Four rod ends of a palletizing robot turn on this pin, which makes 1,600 a year.

Measure along the pin from the middle of the joint. A sealed roller bearing, 40 mm bore and 45 wide, sits in the middle. A fork straddles it, with cheeks from 31 to 70 mm on either side, both bored 48 mm. Each outer face has four M6 threads on a 70 mm circle.

The pin goes in from one side. In the far cheek sits a cap with a 40 mm bore, from 22.5 to 53.5 mm out. The cap presses on the bearing's inner ring, and the pin must hold that ring from the other side.

The worst load is 74 kN across the joint, when the arm stalls on a stop. In normal work it is 3.5 kN, with slow swings. The robots work in cardboard dust.

With 74 kN in the middle and support in both cheeks, the pin bends like a short beam. Taking the reactions at the middles of the cheeks and the load as spread along the bearing, 37 kN x 39 mm / 6,280 mm³ gives about 230 MPa in the 40 mm section. 42CrMo4 carries that with room to spare.

The shape follows the order of fitting. The tip is 39.95 mm, so it slides through the bearing and into the cap. The next 45 mm are a full 40, to seat the ring. Then the pin steps up to 47.95, which fills the near cheek and forms the shoulder that holds the ring. The tip ends at 50.5 mm, 3 mm short of the cap's floor.

A 90 mm head, 7 mm thick, closes the cheek against dust. Four countersunk M6 screws hold it; they only keep the pin in place and carry none of the rod's force. Turning makes it in two chuckings, and the holes are drilled afterwards.

CAD program (build123d, mm):

```python
"""Pivot pin."""

import math
from collections import namedtuple
from functools import cache
from build123d import *

UP = (0, 0, 1)
LEFT = (0, 1, 0)
FRONT = (1, 0, 0)
ORIGIN = (0, 0)


def polar(r, angle, centre=ORIGIN):
    return (centre[0] + r * math.cos(math.radians(angle)), centre[1] + r * math.sin(math.radians(angle)))


def circle(d, count, first=0, centre=ORIGIN):
    return [polar(d / 2, first + 360 * k / count, centre) for k in range(count)]


def at_z(point, z):
    return (point[0], point[1], z)


def on_z(points, z):
    return [at_z(p, z) for p in points]


STOCK = 3  # left on castings for machining
LEAD_IN = 1  # chamfer at seats and spigots
PLAY = 0.05  # taken off a shaft that slips into its bore
CUTTER_R = 10
CLEARANCE = {3: 3.4, 4: 4.5, 5: 5.5, 6: 6.6, 8: 9, 10: 11, 12: 13.5, 16: 17.5, 24: 26}
FORK_HALF = 70
PIVOT_BEARING = (40, 80, 45)  # sealed double-row taper roller unit
PIVOT_BORE, PIVOT_CAP_THICK, PIN_REACH = 48, 7, 28
Pivot = namedtuple("Pivot", "ring cheek bore cap spots")
ROD_PIVOT = Pivot(PIVOT_BEARING[2] / 2, FORK_HALF, PIVOT_BORE, 90, circle(70, 4, 45))
Facing = namedtuple("Facing", "at way d inner rise", defaults=(0, STOCK + 1))
Pad = namedtuple("Pad", "at way length width rise", defaults=(STOCK + 1,))
Bore = namedtuple("Bore", "at way d depth cored fit", defaults=(0, False))
Spigot = namedtuple("Spigot", "at way d height outer")
Holes = namedtuple("Holes", "spots way d depth thread thread_depth head head_depth reamed", defaults=(0, 0, 0, 0, False))


def drilled(spots, way, size, depth, head=0, head_depth=0):
    """Clearance holes; a head without a depth is a countersink."""
    return Holes(spots, way, CLEARANCE[size], depth + 1, head=head, head_depth=head_depth)


def facing(at, way):
    """The plane at a point whose normal is way."""
    guide = Vector(LEFT if abs(way[0]) > 0.99 else FRONT)
    return Plane(at, x_dir=guide - Vector(way) * guide.dot(Vector(way)), z_dir=way)


def spun(profile):
    """The solid of revolution of a half section, given as (diameter, z)."""
    corners = [p for k, p in enumerate(profile) if p != profile[k - 1]]
    return Solid.revolve(Face(Wire.make_polygon([(d / 2, 0, z) for d, z in corners])), 360, Axis.Z)


def tube(outer, inner, z0, z1):
    return spun([(inner, z0), (outer, z0), (outer, z1), (inner, z1)])


def hole_profile(h):
    over, point = 0.5, h.d / 2 * math.tan(math.radians(20))
    mouth = [(h.thread or h.d, over)]
    if h.head:
        mouth = [(h.head, over), (h.head, -h.head_depth), (h.thread or h.d, -h.head_depth or (h.d - h.head) / 2)]
    thread = [(h.thread, -h.thread_depth), (h.d, -h.thread_depth)] if h.thread else []
    return [(0, over), *mouth, *thread, (h.d, -h.depth), (0, -h.depth - point)]


def removed(f):
    """The metal that one feature takes away."""
    if isinstance(f, Holes):
        cutter = spun(hole_profile(f))
        return [facing(p, f.way) * cutter for p in f.spots]
    if isinstance(f, Facing):
        cutter = tube(f.d, f.inner, 0, f.rise)
    elif isinstance(f, Pad):
        outline = Face.make_rect(f.length, f.width)
        cutter = Solid.extrude(outline.fillet_2d(CUTTER_R, outline.vertices()), (0, 0, f.rise))
    elif isinstance(f, Bore):
        lead = LEAD_IN * f.fit
        cutter = spun([(0, 0.5), (f.d + 2 * lead, 0.5), (f.d + 2 * lead, 0), (f.d, -lead), (f.d, -f.depth), (0, -f.depth)])
    elif isinstance(f, Spigot):
        cutter = spun([(f.d, 0), (f.outer, 0), (f.outer, f.height + STOCK + 1), (0, f.height + STOCK + 1), (0, f.height), (f.d - 2 * LEAD_IN, f.height), (f.d, f.height - LEAD_IN)])
    else:
        cutter = tube(f.d, 0, 0, f.width)
    return [facing(f.at, f.way) * cutter]


def machine(features):
    """Cuts faces, seats and holes from the part that is being built."""
    for f in features:
        if not isinstance(f, Holes):
            add(removed(f), mode=Mode.SUBTRACT)
    add([cutter for f in features if isinstance(f, Holes) for cutter in removed(f)], mode=Mode.SUBTRACT)


def chamfered(profile, size=LEAD_IN):
    """A half section, (diameter, z) anticlockwise, with its outside corners broken."""
    corners, out = [Vector(d / 2, z) for d, z in profile], []
    for before, here, after in zip(corners[-1:] + corners[:-1], corners, corners[1:] + corners[:1]):
        come, go = here - before, after - here
        if here.X > 0 and come.normalized().cross(go.normalized()).Z > 0.99 and min(come.length, go.length) > 2.2 * size:
            out += [here - come.normalized() * size, here + go.normalized() * size]
        else:
            out.append(here)
    return [(round(2 * p.X, 3), round(p.Y, 3)) for p in out]


def half_section(profile):
    with BuildSketch(Plane.XZ) as section:
        with BuildLine():
            Polyline([(d / 2, z) for d, z in profile], close=True)
        make_face()
    return section.sketch


def journal(p, gap=0):
    """From the shoulder that bears on the bearing's inner ring to the rim of the head."""
    return [(p.bore - PLAY, p.ring), (p.bore - PLAY, p.cheek + gap), (p.cap, p.cheek + gap)]


def pin_section(p):
    seat, tip, top = PIVOT_BEARING[0], -p.ring - PIN_REACH, p.cheek + PIVOT_CAP_THICK
    return chamfered([(0, tip), (seat - PLAY, tip), (seat - PLAY, -p.ring - 2), (seat, -p.ring), (seat, p.ring), *journal(p), (p.cap, top), (0, top)], 0.8)


def cap_holes(p):
    return [drilled(on_z(p.spots, p.cheek + PIVOT_CAP_THICK), UP, 6, PIVOT_CAP_THICK, 13.45)]  # for ISO 10642


def turned(profile, holes=()):
    with BuildPart() as part:
        revolve(half_section(profile), axis=Axis.Z)
        if holes:
            machine(holes)
    return part.part


@cache
def make_pivot_pin():
    return turned(pin_section(ROD_PIVOT), cap_holes(ROD_PIVOT))


result = make_pivot_pin()
```
